- Housing for the day and thermal camera in a drone's nose; it tilts from 20° up to 90° down, and rolls 20° each way.
- Datum: the point where tilt and roll axes cross; X to the right along the tilt axis, Y forward.
- Camera module: 36 wide, 30 deep, 26 high, centred on the datum. It weighs 38 g, and its lens barrels, 15 and 12 in diameter, stand out to Y 20.5. Lens openings of 14 at X −9 and 11 at X 9.
- Right side: a motor's face at X 23, with M2 screws 6 mm above and below the axis and a lead through its middle.
- Left side: a round metal lid meets the shell at X −21 and is glued on. It is 47.4 in diameter there and has a spigot 26 in diameter and 2 long. It carries the left pivot.
- Room: a notch in the nose 49 wide, which ends 28 behind the tilt axis. Its side walls are open to 26 round that axis, for the motor and the roll.
- The moving group weighs about 80 g and should balance on the axis.
- 40 a year; rain and dust.

A body that tilts in a notch should be round about its axis, so the shell is a barrel. Its radius grows from 23 mm at the motor to 27 mm in the middle, which stays inside the 28 mm. The front is cut flat 24 mm ahead of the axis, where the two lenses look out. Rolled by 20°, the rims reach 29.5 mm to the side, past the notch's walls at 24.5 mm. They do so no more than 21.4 mm from the level tilt axis, so they stay inside the 26 mm opening.

The module has to go in from one side, because the motor takes the other. So the left end is open, and the module slides in between two 1 mm shelves, 26.2 mm apart. They centre it in height, but nothing in the shell sets it fore and aft. It can slip 4.4 mm back, which would put the group's centre 2.1 mm off the axis (38 × 4.4 / 80). So it is glued to the shelves with its barrels 3.5 mm behind the flat face, measured through the openings. The lid's spigot enters between the same shelves, which again set only its height. Its rim is glued flush with the shell's all round, so that the pivot lies on the axis.

The wall is 1.2 mm, but 2 mm at the motor, where two M2 screws clamp it from inside. A 6 mm hole passes the lead.

The shell alone wouldn't keep rain and dust out: the barrels end 2.3 mm behind the front wall, and both openings would lead straight inside. So the module gets a pad of soft closed-cell foam on its front, 36 × 20 and 10 mm thick, with holes of 15 and 12 mm for the barrels. The module goes in 3 mm further back and is then pushed forward, which squeezes the pad to 7.8 mm against the wall. A wedge behind the module holds it there until the glue has set. The lead's 6 mm hole would be open too, through the hollow middle of the motor. So the lead gets a ring of neutral silicone, 5 mm thick, against the module's side. As the module goes in, the ring is pressed across the 3 mm gap to the end wall and fills the hole round the lead.

Sintered PA12 is light and needs no tool for such an inside. I build it along the tilt axis, so that its seats come out round.

The part in CadQuery (millimetres):

```python
"""Camera shell."""

import cadquery as cq

SIDES = (1, -1)  # above and below the axis
CLEAR = {2: 2.4, 3: 3.4, 4: 4.5}  # clearance holes for metric screws
CAMERA_RADIUS = 27
CAMERA_HALF = 23
CAMERA_FACE = 24
CAMERA_MODULE, LENSES = (36, 30, 26), [(-9, 14), (9, 11)]  # lenses: offset and diameter
GIMBAL_SCREWS = (9.5, 6)

CAMERA_WALL = 2
LID_X = CAMERA_WALL - CAMERA_HALF


def camera_form(start, end, wall=0):
    """A barrel about x with a flat face for the lenses."""
    rim_radius = CAMERA_RADIUS - 4 - wall
    barrel = (
        cq.Workplane("XY")
        .moveTo(-CAMERA_HALF, rim_radius)
        .threePointArc((0, CAMERA_RADIUS - wall), (CAMERA_HALF, rim_radius))
        .lineTo(CAMERA_HALF, 0)
        .lineTo(-CAMERA_HALF, 0)
        .close()
        .revolve(360, (0, 0, 0), (1, 0, 0))
    )
    limits = (
        cq.Workplane("XY")
        .box(end - start, 100, 100, centered=(False, True, True))
        .translate((start, CAMERA_FACE - wall - 50, 0))
    )
    return barrel.intersect(limits)


height = CAMERA_MODULE[2]

# The module slides in between two shelves
shelves = (
    cq.Workplane("XY")
    .pushPoints([(0, 0, side * (height / 2 + 0.6)) for side in SIDES])
    .box(100, 100, 1)
)
cavity = camera_form(-50, CAMERA_HALF - CAMERA_WALL, 1.2).cut(shelves)
shell = camera_form(LID_X, 50).cut(cavity)

# A foam pad round the barrels seals the lens openings, and silicone the lead's hole
for x, d in LENSES:
    shell = shell.cut(cq.Workplane("XZ").center(x, 0).circle(d / 2).extrude(-50))
shell = shell.cut(cq.Workplane("YZ").circle(6 / 2).extrude(50))
shell = shell.cut(
    cq.Workplane("YZ")
    .pushPoints([(0, side * GIMBAL_SCREWS[1]) for side in SIDES])
    .circle(CLEAR[2] / 2)
    .extrude(50)
)

result = shell
```
